Please close the front end of our robot's welded base. Heights are from the floor, widths from the middle.

The deck is 8 mm thick with its top at 222, and ends flush with two tubes under it. The tubes are 100 wide and 120 high, from 94 to 214, with outer faces at ±317. A 3 mm skirt runs outside each tube, with its lower edge at 40. Under each tube sits a foot plate, from 78 to 94 high and from 218 to 316 out. Skirts and foot plates reach 5 mm past the ends of deck and tubes.

The piece must shut both tubes and the gap below the deck, and take knocks from trolleys. It is welded in and painted with the base. We build 300 bases a year.

One flat plate can shut both tubes and the space between them, so I laser-cut it from S235, which welds to the base without trouble.

The upper part is 634 mm wide, so it fits between the skirts, and runs from 94 to 222 mm. That covers the tube ends and the deck's edge. Below the tubes the foot plates are in the way from 218 mm outward. There the plate narrows to ±213 mm, which leaves 5 mm on each side, and goes down to 40 mm, level with the skirts.

It is 5 mm thick. That brings its face flush with the ends of skirts and foot plates, so no edge stands out for a trolley to catch, and it is stiffer than the 3 mm skirts where the knocks come. There are no holes or bends; the weld along deck and tubes holds it.

The part in build123d (millimetres):

```python
"""End plate, drawn lying flat: x is the width from the middle, y the height from the floor, z the thickness."""

from functools import cache
from build123d import *

DECK_Z = 222
DECK_T = 8
BASE_LOW = 40
BASE_HALF = 320
SKIRT_T = 3
END_T = 5
BEAM_W = 100
BEAM_H = 120
DECK_HALF = BASE_HALF - SKIRT_T
BEAM_LOW = DECK_Z - DECK_T - BEAM_H


def outline(*points, plane=Plane.XZ):
    with BuildSketch(plane) as sketch:
        with BuildLine():
            Polyline(*points, close=True)
        make_face()
    return sketch.sketch


def plate(points, thickness):
    extrude(outline(*points, plane=Plane.XY), thickness, dir=(0, 0, 1))


@cache
def make_end_plate():
    side = [(DECK_HALF - BEAM_W - 4, BASE_LOW), (DECK_HALF - BEAM_W - 4, BEAM_LOW), (DECK_HALF, BEAM_LOW), (DECK_HALF, DECK_Z)]
    with BuildPart() as end:
        plate(side + [(-y, z) for y, z in reversed(side)], END_T)
    return end.part


result = make_end_plate()
```
